- Outer housing of a hip drive's strain wave reducer. It holds the gear ring and output bearing and anchors the hip's end stops.
- Heights are from the drive plate's face, along the hip axis.
- Reducer base: 70 mm diameter, from 0 to 4.5, under the gear ring. The housing fits over it and is centred by it.
- Gear ring: 70 mm diameter, from 4.5 to 10.5. Six M4 screws on a 62 mm circle come through it and reach 18.6.
- Flexible cup: 50.6 mm diameter, up to 18.5. A 44 mm nut turns from 19 to 22.
- Crossed roller bearing: 51 mm outside, from 22 to 27. The cap must press on its outer ring.
- Cap: 58 mm spigot, flange from 28.7, six M3 screws on a 67 mm circle at 0, ±50, ±120 and 180 degrees. A 54 x 1 mm O-ring in the spigot's end face, at 27, needs a flat ledge to seal on.
- Two 6 mm stop pins at radius 33, ±67.5 degrees; the stop arm pushes on them with a lever of 28.6 mm. Their centreline stands 30 degrees one way from an M4 screw on left drives, the other way on right ones.
- Loads: 39 N m, 55 at a dead stop, 30 N m of tilt. Grease inside must stay in.
- Room: 77 mm diameter. 200 a year; low mass matters.

One housing should serve both sides. I set the six M4 threads 30 degrees off the stop pins' centreline, so turning the housing 30 degrees left or right lands on the same screws.

It is turned from 7075 and then drilled: light, and strong enough for threads and pressed pins. The outside is 76 mm. The 70 mm bore starts at 0.3, fits over the base and locates the gear ring against a shoulder at 10.5. The bearing seat stops at 26.85, so the ring stands 0.15 proud and the cap clamps it and nothing else.

At a dead stop a pin takes 55 / 0.0286 = 1.9 kN, so its hole is 12.5 mm deep. The M4 threads are 9.5 deep, more than the 8.1 mm of screw that reaches them. An O-ring groove in the shoulder, inside the screw circle, keeps the grease in at the gear ring. At the other end the cap's O-ring does so, on the flat ledge at 26.85 round the bearing seat. Eight blind 6 mm holes between the threads take out weight.

The part in CadQuery (millimetres):

```python
"""Reducer housing."""

from math import cos, radians, sin
import cadquery as cq

hands = (-1, 1)
hip_forward, hip_back, stop_margin = 130, 25, 5
lead_in = 0.3
tight = 0.02
bearing_tight = 0.01
pitch = {2: 0.4, 3: 0.5, 4: 0.7, 5: 0.8, 6: 1.0, 36: 0.75}


def polar(r, angle):
    return r * cos(radians(angle)), r * sin(radians(angle))


def bolt_circle(d, count, first=0):
    return [polar(d / 2, first + 360 * k / count) for k in range(count)]


spline_d = 70
spline_z = 4.5
spline_width = 6
cup_top = 18.5
spline_top = spline_z + spline_width
housing_d = 76
housing_top = 28.5
cap_pilot = 58
roller_d = 51
roller_z = 22
roller_top = 27
nip = 0.15
oring_bore = 54
oring_groove = 1.3
oring_depth = 0.75
spline_circle, cap_circle = 62, 67
cap_bolts = [polar(cap_circle / 2, a) for a in (0, 50, 120, 180, -120, -50)]
housing_reliefs, housing_relief, housing_relief_depth = [polar(31.75, h * a) for a in (15, 105, 135, 165) for h in hands], 6, 14.5
housing_thread = 9.5
cap_thread = 6.5
stop_r = 33
stop_pin = 6
stop_seat = 12
stop_turn = 30
stop_angle = 150 - (hip_forward + hip_back) / 2 - stop_margin  # the stop arm and a buffer take up 30 degrees at each end
stop_posts = [polar(stop_r, a) for a in (stop_angle, -stop_angle)]
housing_bolts = bolt_circle(spline_circle, 6, stop_turn)


def broken(points, size=lead_in):
    """A turned outline (r, z), anticlockwise, with each square outside corner chamfered; (r, z, c) has its own chamfer."""
    out = []
    for before, point, after in zip([points[-1], *points], points, [*points[1:], points[0]]):
        a, p, b = (cq.Vector(*q[:2]) for q in (before, point, after))
        c = point[2] if len(point) > 2 else size
        if c and p.x > 0 and (p - a).normalized().cross((b - p).normalized()).z > 0.99:
            out += [(p + (q - p).normalized() * c).toTuple()[:2] for q in (a, b)]
        else:
            out.append(tuple(point[:2]))
    return out


def posts(spots, d, z0, z1):
    return cq.Workplane("XY", origin=(0, 0, z0)).pushPoints(spots).circle(d / 2).extrude(z1 - z0)


def tapped(body, spots, d, face, depth):
    """Blind threads from z = face; the tap drill goes three pitches further."""
    drill_depth = depth + 3 * pitch[d] * depth / abs(depth)
    return body.cut(posts(spots, d, face, face + depth)).cut(posts(spots, d - pitch[d], face, face + drill_depth))


roller_seat = (roller_d - bearing_tight) / 2
housing_outline = broken([
    (spline_d / 2, 0.3, 0.8), (housing_d / 2, 0.3), (housing_d / 2, housing_top, 0.5), (cap_pilot / 2, housing_top), (cap_pilot / 2, roller_top - nip),
    (roller_seat, roller_top - nip), (roller_seat, roller_z), (24, roller_z), (24, cup_top + 0.5), (26.5, cup_top + 0.5), (26.5, spline_top), (spline_d / 2, spline_top)])

oring_seat = (
    cq.Workplane("XY", origin=(0, 0, spline_top))
    .circle(oring_bore / 2 + oring_groove)
    .circle(oring_bore / 2)
    .extrude(oring_depth)
)

part = cq.Workplane("XZ").polyline(housing_outline).close().revolve(360, (0, 0, 0), (0, 1, 0))
part = tapped(part, housing_bolts, 4, spline_top, housing_thread)
part = tapped(part, cap_bolts, 3, housing_top, -cap_thread)
part = part.cut(posts(stop_posts, stop_pin - tight, housing_top - stop_seat - 0.5, housing_top))
part = part.cut(oring_seat)
part = part.cut(posts(housing_reliefs, housing_relief, spline_top, spline_top + housing_relief_depth))

result = part
```
